The nose of a scouting drone ends in a flat 1.5 mm plate, and a forward-looking camera has to hang just in front of it. Take the plate's underside as the height datum and the camera board's back as the length datum. The plate ends 14 mm behind the board and has two 3.4 mm holes, 16 mm apart and 26 mm behind the board. The camera has two M3 holes 27 mm apart, 11.5 mm below the underside. It weighs 24 g and its lens reaches 33 mm forward. Landings reach 5 g, and the picture must not shake. Ten are made a year.

At 5 g the camera pulls with only 1.2 N, so stiffness counts more than strength. The bracket is an angle of 5 mm PETG, 36 mm wide: a flange 38 mm long under the plate, and a lip 17 mm high that carries the camera.

A 3 mm gusset joins them along the middle. It runs between the plate's two screws and leaves over 3 mm beside their heads.

The lip ends 5.5 mm below the camera's holes, and the flange above leaves room for nuts behind it. All four holes are 3.4 mm.

It is filament printed with the flange's top face on the bed. That face meets the plate, so it comes out flat, and the lip and gusset rise from it without support.

CAD program (CadQuery, mm):

```python
"""Camera bracket. Its origin lies under the lower plate, on the face that carries the camera."""

import cadquery as cq

M3_CLEAR = 3.4
PAD_Z = 99
ROOT_BOTTOM = -9
PLATE_T = 1.5
LOWER_Z = PAD_Z + ROOT_BOTTOM - PLATE_T
CAMERA_Y, CAMERA_Z, CAMERA_SCREWS, CAMERA_SCREW_Z = 166, 75, 27, 2
BRACKET_W, BRACKET_L, BRACKET_H, BRACKET_T, BRACKET_RIB = 36, 38, 17, 5, 3
BRACKET_SCREWS = [(-8, 140), (8, 140)]

plate = (
    cq.Workplane("XY")
    .center(0, -BRACKET_L / 2)
    .rect(BRACKET_W, BRACKET_L)
    .extrude(-BRACKET_T)
    .edges("|Z")
    .fillet(1.5)
)
wall = (
    cq.Workplane("XY")
    .center(0, -BRACKET_T / 2)
    .rect(BRACKET_W, BRACKET_T)
    .extrude(-BRACKET_H)
    .edges("|Z")
    .fillet(1.5)
)
gusset = (
    cq.Workplane("YZ")
    .polyline([(-BRACKET_T, -BRACKET_T), (-BRACKET_L, -BRACKET_T), (-BRACKET_T, -BRACKET_H)])
    .close()
    .extrude(BRACKET_RIB / 2, both=True)
)

bracket = (
    plate.union(wall)
    .union(gusset)
    .copyWorkplane(cq.Workplane("XY"))
    .pushPoints([(x, y - CAMERA_Y) for x, y in BRACKET_SCREWS])
    .hole(M3_CLEAR, BRACKET_T)
    .copyWorkplane(cq.Workplane("XZ"))
    .pushPoints([(x, CAMERA_Z + CAMERA_SCREW_Z - LOWER_Z) for x in (-CAMERA_SCREWS / 2, CAMERA_SCREWS / 2)])
    .circle(M3_CLEAR / 2)
    .cutBlind(BRACKET_T)
)

result = bracket
```
